At the robot's tail two brass charging contacts stick out of a plastic block. I want a plate that clamps this block to the water tank's cradle and shields what lies around it. Heights are from the ground, y from the centreline.

The cradle's rear face has M5 studs, reaching 47 mm out, at y ±68, height 204, and at y ±31, heights 356 and 404. The block is 35 mm thick, 90 mm wide, and spans heights 345 to 452. The lower studs carry 35 mm spacers. The contacts have collars, live while charging and 28 mm across, on the block's rear face at heights 374 and 432. A 28.5 mm conduit hangs from the block down to 187.

If docking goes wrong, the robot may press the plate on something with its full drive force, 600 N at the four wheel motors' peak torque. Rain and spray; 20 a year.

The plate lies on the block and the two spacers, 35 mm off the cradle, and six nuts hold it. Pressed with 600 N midway between the lower and the middle studs, 152 mm apart, it bends with 22.8 N·m. In 3 mm sheet the face leaves about 130 mm of metal beside its window there, so the stress is 117 MPa even without the folds. 5052-H32 yields at about 190 MPa, so it bears that.

It is laser-cut, folded, tumbled and powder coated. The face is 208 mm wide at the foot and narrows to 108 mm over the block, which it covers. Each lower side has a wing, 32 mm deep, that stiffens it and shields the gap. The wings stop 6 mm short of the cradle.

The collars are live while charging, so their holes are 32 mm, 2 mm clear all round. The stud holes are 5.5 mm. A tall window, 60 mm wide, opens over the conduit.

CAD program (FreeCAD, mm):

```python
"""Dock plate. Its outer face lies on x = 0."""

import math
import FreeCAD as App
import Part
from FreeCAD import Vector

SIDES = (-1, 1)  # right, left
AHEAD = Vector(1, 0, 0)
WALL = 3
BEND_RADIUS = 4
CLEAR = 5.5
DOCK_FOOT_STUDS = [(s * 68, 204) for s in SIDES]
BLOCK_STUDS = [(31, 356), (31, 404)]
CONTACT_LEVELS = (374, 432)


def outline(corners):
    """A face through the corners (x, y, z) or (x, y, z, radius)."""
    points = [Vector(*c[:3]) for c in corners]
    ends, arcs = [], []
    for i, p in enumerate(points):
        radius = corners[i][3] if len(corners[i]) > 3 else 0
        if not radius:
            ends.append((p, p))
            arcs.append(None)
            continue
        before = (points[i - 1] - p).normalize()
        after = (points[(i + 1) % len(points)] - p).normalize()
        half = before.getAngle(after) / 2
        reach = radius / math.tan(half)
        a, b = p + before * reach, p + after * reach
        middle = p + (before + after).normalize() * (radius / math.sin(half) - radius)
        ends.append((a, b))
        arcs.append(Part.Arc(a, middle, b).toShape())
    edges = []
    for i, arc in enumerate(arcs):
        if arc:
            edges.append(arc)
        edges.append(Part.LineSegment(ends[i][1], ends[(i + 1) % len(ends)][0]).toShape())
    return Part.Face(Part.Wire(edges))


def holes(points, d):
    return [Part.makeCylinder(d / 2, WALL, Vector(0, y, z), AHEAD) for y, z in points]


def both(half):
    """Closes half an outline by its mirror image in the first coordinate."""
    return [*half, *[(-c[0], *c[1:]) for c in reversed(half) if c[0]]]


foot, knee = Vector(0, 104, 170), Vector(0, 94, 296)
shoulder = Vector(0, 54, 352)
along = (knee - foot).normalize()
inward = Vector(0, -along.z, along.y)
slope = (shoulder - knee).normalize()

# The flat face ends where the bends begin
setback = BEND_RADIUS + WALL
root = foot - Vector(0, setback / along.z, 0)
crest = knee + slope * (setback / slope.dot(inward))
face = [(0, *c) for c in both([(root.y, root.z, 0), (crest.y, crest.z, 0), (shoulder.y, shoulder.z, 10), (54, 456, 6)])]
plate = outline(face).extrude(AHEAD * WALL)

# Left wing and its bend
wing = outline([
    (*(foot + AHEAD * setback),),
    (*(knee + AHEAD * setback),),
    (*(knee + AHEAD * 32), 4),
    (*(foot + AHEAD * 32), 4),
]).extrude(inward * WALL)
bend_end = root + along * (knee - root).dot(along)
section = outline([tuple(p) for p in (root, bend_end, bend_end + AHEAD * WALL, root + AHEAD * WALL)])
bend = section.revolve(root + AHEAD * setback, along * -1, 90)

sheets = [wing, bend]
sheets += [s.mirror(Vector(0, 0, 0), Vector(0, 1, 0)) for s in (wing, bend)]
plate = plate.multiFuse(sheets).removeSplitter()

window = outline([(0, *c) for c in both([(15, 184, 6), (30, 214, 12), (30, 298, 12), (11, 336, 6)])])
cutters = [window.extrude(AHEAD * WALL)]
cutters += holes(DOCK_FOOT_STUDS + [(s * y, z) for s in SIDES for y, z in BLOCK_STUDS], CLEAR)
cutters += holes([(0, z) for z in CONTACT_LEVELS], 32)

result = plate.cut(cutters).removeSplitter()
Part.show(result)
```
